A tilting platform rolls on two rows of twelve 3 mm balls, 1.75° apart on a 140 mm radius about the tilt axis, and this part is the fixed track for the front row, facing a like track across a 1 mm gap while the row shifts ±2.5°. It lies in a closed, round-ended groove of an aluminium wall, 7 mm wide and 8.3 mm deep, whose end centres are at ±14.15°; three M3 set screws at 0° and ±12° push it out of the groove floor with 300 N in all (200 N from the middle one and 50 N from each outer one), cone-point screws then wedge its two ends down, and at ±14° two 2 mm slotted spring pins stand 8 mm up from the floor to stop the balls. The load should spread evenly, about 25 N a ball, and 200 are needed a year.

At 25 N a ball the track must be hard, so it is 100Cr6: milled soft, hardened, then ground on its faces, arcs and ball groove. The round ends stay as milled.

The band is 6.96 mm wide, 0.04 less than its groove, so it can slide forward under the set screws. It is 8 mm thick, which leaves 0.3 mm behind it for that movement and makes it stiff enough to spread three point loads over twelve balls. Its end centres lie at ±14°, 0.15° short of the groove's.

The ball groove is a 90° vee, 3.2 mm wide at the face, so each ball touches two flanks at 45° and carries load in every direction across the track. A relief 1 mm wide and 1.8 mm deep gives the grinding wheel room at the root.

The pins pass through 3.2 mm holes. Where it stands free, a slotted 2 mm pin springs open to 2.3 to 2.4 mm, so in a 2.4 mm hole it could bind and keep the rail from sliding under its set screws. A 3.2 mm hole leaves at least 0.4 mm round each pin, as much as the rail can shift endways, so the pins stand in the ball groove but don't locate the rail.

The model, in CadQuery:

```python
"""Front rail. The origin is the ball track's lowest point, on the face toward the balls; y points up to the tilt axis, which passes through (0, 140) along z, and z points out toward the balls."""

from math import cos, radians, sin, sqrt
import cadquery as cq

SIDES = (-1, 1)
TRACK_R = 140
ROW_GAP = 1
BALL_D = 3
RAIL_H, RAIL_PLAY = 7, 0.04
BALL_NIP = 0.02  # the preload, drawn deeper than the 0.003 by which ball and groove give
VEE_DEPTH = BALL_D / sqrt(2) - ROW_GAP / 2 - BALL_NIP
RELIEF_W, RELIEF_DEPTH = 1, 1.8
RAIL_SCREW_ANGLE = 14
FRONT_RAIL_T = 8
PIN_HOLE_D = 3.2  # the slotted pins spring open to 2.4 and mustn't bind


def raceway():
    """The ring that a 90 degree ball groove and its relief take out of the face z = 0."""
    neck, root = RELIEF_W / 2, RELIEF_W / 2 - VEE_DEPTH
    section = [(-VEE_DEPTH, 0), (VEE_DEPTH, 0), (neck, root), (neck, -RELIEF_DEPTH), (-neck, -RELIEF_DEPTH), (-neck, root)]
    return (
        cq.Workplane("XZ", origin=(0, TRACK_R, 0))
        .polyline([(TRACK_R + r, z) for r, z in section])
        .close()
        .revolve(360, (0, 0, 0), (0, 1, 0))
    )


def track_point(angle, radius=TRACK_R):
    """A point of a ball track, from the track's lowest point."""
    return radius * sin(radians(angle)), TRACK_R - radius * cos(radians(angle))


def arc_slot(half_angle, width, radius=TRACK_R):
    """A round-ended band along a ball track."""
    inner, outer = radius - width / 2, radius + width / 2
    x, y = track_point(half_angle, radius)
    tip_x = x + width / 2 * cos(radians(half_angle))
    tip_y = y + width / 2 * sin(radians(half_angle))
    return (
        cq.Workplane("XY")
        .moveTo(*track_point(-half_angle, outer))
        .threePointArc(track_point(0, outer), track_point(half_angle, outer))
        .threePointArc((tip_x, tip_y), track_point(half_angle, inner))
        .threePointArc(track_point(0, inner), track_point(-half_angle, inner))
        .threePointArc((-tip_x, tip_y), track_point(-half_angle, outer))
        .close()
    )


rail = arc_slot(RAIL_SCREW_ANGLE, RAIL_H - RAIL_PLAY).extrude(-FRONT_RAIL_T)
rail = rail.cut(raceway())

# the wall's pins stand in the groove and keep the balls from creeping out
pin_holes = (
    cq.Workplane("XY")
    .pushPoints([track_point(s * RAIL_SCREW_ANGLE) for s in SIDES])
    .circle(PIN_HOLE_D / 2)
    .extrude(-FRONT_RAIL_T)
)

result = rail.cut(pin_holes)
```
